For the pull-out scriber of a combination square we need the marking pin itself, 60,000 a year. It must scratch a clean line on timber, brass and mild steel, and not rust in a damp bag.

A plastic knob will be moulded round its upper end. Taking the knob's shoulder as datum, the knob can enclose 7 mm of pin above it, and the pin must not pull out of the plastic. Below the shoulder the pin first passes through the knob's hollow stem, 3 mm across at its narrowest and 7 mm long, without touching it. Stowed, it lies in a 4.8 mm hole with 26 mm of full depth, and the point must stay clear of the bottom. Allow for 5 N sideways at the point. Our grinders cannot finish round work finer than 0.6 mm.

Scratching mild steel needs a hard point, and the damp bag rules out plain carbon steel. I use 420 stainless wire, headed and tapered like a nail, then hardened.

The pin is 32 mm long: 7 mm in the knob and 25 mm below it, which leaves 1 mm to the end of the hole's full depth. At 2 mm thick it has half a millimetre of air all round in the stem. Sideways, 5 N at 25 mm gives 125 N·mm on 0.785 mm³, or 160 MPa, low for hardened steel.

A head 3 mm across and 1 mm high anchors it in the plastic; its edges are rounded by 0.3 mm.

The last 6 mm taper towards the tip. A round needle point would run below the 0.6 mm that we can finish, so the point is ground as four flat facets at 30° included, which start where the pin is still about 1.3 mm thick.

CAD program (FreeCAD, mm):

```python
"""Scriber pin. The needle point is at z = 0."""

from math import radians, tan
import FreeCAD as App
import Part
from FreeCAD import Vector

PIN_D = 2
PIN_L = 32
TAPER_L = 6
TAPER_D = 0.8
POINT_ANGLE = 30
PIN_HEAD_D, PIN_HEAD_L, PIN_HEAD_R = 3, 1, 0.3  # anchors the pin in its knob

spread = PIN_L * tan(radians(POINT_ANGLE / 2))

taper = Part.makeCone(TAPER_D / 2, PIN_D / 2, TAPER_L)
shank = Part.makeCylinder(PIN_D / 2, PIN_L - PIN_HEAD_L - TAPER_L, Vector(0, 0, TAPER_L))
head = Part.makeCylinder(PIN_HEAD_D / 2, PIN_HEAD_L, Vector(0, 0, PIN_L - PIN_HEAD_L))
rims = [e for e in head.Edges if isinstance(e.Curve, Part.Circle)]
head = head.makeFillet(PIN_HEAD_R, rims)
pin = taper.multiFuse([shank, head])

outline = Part.makePolygon([
    Vector(0, -PIN_HEAD_D, 0),
    Vector(spread, -PIN_HEAD_D, PIN_L),
    Vector(-spread, -PIN_HEAD_D, PIN_L),
    Vector(0, -PIN_HEAD_D, 0),
])
wedge = Part.Face(outline).extrude(Vector(0, 2 * PIN_HEAD_D, 0))
for angle in (0, 90):
    pin = pin.common(wedge.rotated(Vector(0, 0, 0), Vector(0, 0, 1), angle))

result = pin
Part.show(result)
```
